- Running surface of a guide roller that keeps a pallet shuttle centred between two steel rail webs.
- Sits on a steel core, 38 mm across and 22 high, and must never slip or walk off it.
- The rail web stands 27 mm from the roller's axis when the shuttle is centred; about 4 mm of play is wanted there.
- Fixed bracket walls stand 26 mm from the axis on two sides.
- Pushed against the web with up to 1 kN while rolling at up to 1.4 m/s. The web may lean by 1°.
- Should run quietly and leave the rail unscored, in dry halls at 5 to 40 °C.
- 800 a year; a small mould is affordable.

Play of 4 mm from a web at 27 puts the outside at a radius of 23, so the tyre is 46 mm across and 4 mm thick. That also leaves 3 mm to the bracket walls.

TPU runs quietly on steel and can be moulded straight onto the primed core. The bond over the full 22 mm height keeps it from slipping, so the bore needs no grooves or lips.

The running face is crowned by 0.3 mm. On an arc that flat, a web leaning by 1° moves the contact about 3.5 mm from the middle, still well inside the 11 mm to either edge. A straight face would carry on its rim. The edges are rounded by 1 mm.

The crown also suits the mould: it parts at the largest diameter, and both halves draw off freely.

The model, in CadQuery:

```python
"""Roller tyre."""

import cadquery as cq

ROLLER_D = 46
ROLLER_CORE_D = 38
ROLLER_H = 22
diameter = ROLLER_D
low = 0
high = ROLLER_H
crown = 0.3
edge = 1
inside = [(ROLLER_CORE_D / 2, ROLLER_H), (ROLLER_CORE_D / 2, 0)]

rim = diameter / 2 - crown
section = (
    cq.Sketch()
    .arc((rim, low), (diameter / 2, (low + high) / 2), (rim, high))
    .segment(inside[0])
    .segment(inside[1])
    .close()
    .assemble()
    .vertices(">X")
    .fillet(edge)
)
tyre = cq.Workplane("XZ").placeSketch(section).revolve(360, (0, 0, 0), (0, 1, 0))

result = tyre
```
